- Carries and turns one thin upper knife of a foil slitter, and lets it float sideways.
- Arbor: 55 mm, with a 6 mm key that stands 2.5 out of it.
- Neighbours in the stack: rings of 80 diameter (before the first holder, a nut of 70), clamped against both end faces, which lie 20 apart. Datum: the first of these faces.
- Knife: 100 outside, bore 65, 0.7 thick; it works between 19.0 and 19.7 from the datum. A notch 3.2 wide, 36 from the axis, takes its drive.
- Spring: a wave ring with inside 67 and outside 78, behind the knife, 4 high at work, where it gives 44 N. It has a gap for the drive.
- Five sit in one stack, and their errors in length add up.
- Abrasive coating dust, no oil. 200 a year.

The knife needs a true seat that doesn't wear as it floats, and faces that stay parallel in a clamped stack. So the holder is turned from O1, hardened, and ground on faces, bore and seat.

A flange of 80 diameter matches the neighbouring rings and is 15 long. That leaves 4 mm for the spring, 0.7 for the knife and 0.3 of free travel up to the next ring. The spigot for the knife is 64.95, a running fit in its bore of 65.

A 3 mm hole, 10 deep and 36 from the axis, takes a solid pin, 3 h8 x 14, which is glued in with retaining compound. It is set to a gauge and stands 4.9 out, so it is long enough for the knife's notch and stays 0.1 short of the next ring. The hole is deeper than the nominal pin needs, because bought pins of 14 vary by 0.5 either way: in a hole 9.1 deep the longest would stand 5.4 out, 0.4 past the end face, and hold the next ring off it. Here even the longest, of 14.5, goes only 9.6 deep. A spring pin isn't right for the notch: it is 3.3 to 3.5 thick before it is driven in, opens again where it stands out of the hole, and can jam in the notch of 3.2, so that the knife no longer floats. The notch leaves the solid pin 0.2 of play.

The bore has a keyway for the 6 mm key, with rounded corners, and the flange meets the spigot in a radius of 0.8: sharp inside corners could crack in hardening.

The part in OpenSCAD (millimetres):

```openscad
// Knife holder.

$fn = 192;

KEY_W = 6;        // DIN 6885 key width
KEY_HUB = 2.8;    // keyway depth in the hub
KEY_R = 0.5;      // inside corners of hardened pieces: keyways
ROOT_R = 0.8;     // inside corners of hardened pieces: shoulders
RUN = 0.05;
RING_D = 80;
ARBOR_D = 55;
HOLDER_L = 20;
HOLDER_FLANGE = 15;
UPPER_BORE = 65;
DRIVE_PIN = [0, -36];
DRIVE_PIN_DEPTH = 10;  // the longest pin of 14 goes 9.6 deep
PIN_D = 3;        // solid pin, glued in to stand 4.9 out
EDGE = 0.3;       // chamfer on the outer corners
eps = 0.01;

// Half section about z: a flange and a spigot around the arbor bore.
module ring_section() {
    bore = ARBOR_D / 2;
    flange = RING_D / 2;
    spigot = (UPPER_BORE - RUN) / 2;

    polygon(concat(
        [
            [bore + EDGE, 0],
            [flange - EDGE, 0],
            [flange, EDGE],
            [flange, HOLDER_FLANGE - EDGE],
            [flange - EDGE, HOLDER_FLANGE]
        ],
        // shoulder fillet
        [for (i = [0 : 16])
            let (a = 270 - 90 * i / 16)
            [spigot + ROOT_R + ROOT_R * cos(a),
             HOLDER_FLANGE + ROOT_R + ROOT_R * sin(a)]],
        [
            [spigot, HOLDER_L - EDGE],
            [spigot - EDGE, HOLDER_L],
            [bore + EDGE, HOLDER_L],
            [bore, HOLDER_L - EDGE],
            [bore, EDGE]
        ]
    ));
}

// Drilled hole with a conical bottom, going down from z = 0.
module blind(diameter, depth) {
    rotate_extrude()
        polygon([
            [0, -depth - 0.3 * diameter],
            [diameter / 2, -depth],
            [diameter / 2, eps],
            [0, eps]
        ]);
}

module keyway(diameter, width, height) {
    depth = diameter / 2 + KEY_HUB;
    translate([0, 0, -eps])
        linear_extrude(height + 2 * eps)
            offset(r = KEY_R) offset(delta = -KEY_R)
                translate([-width / 2, 0])
                    square([width, depth]);
}

difference() {
    rotate_extrude() ring_section();
    keyway(ARBOR_D, KEY_W, HOLDER_L);
    translate([DRIVE_PIN[0], DRIVE_PIN[1], HOLDER_FLANGE])
        blind(PIN_D, DRIVE_PIN_DEPTH);
}
```
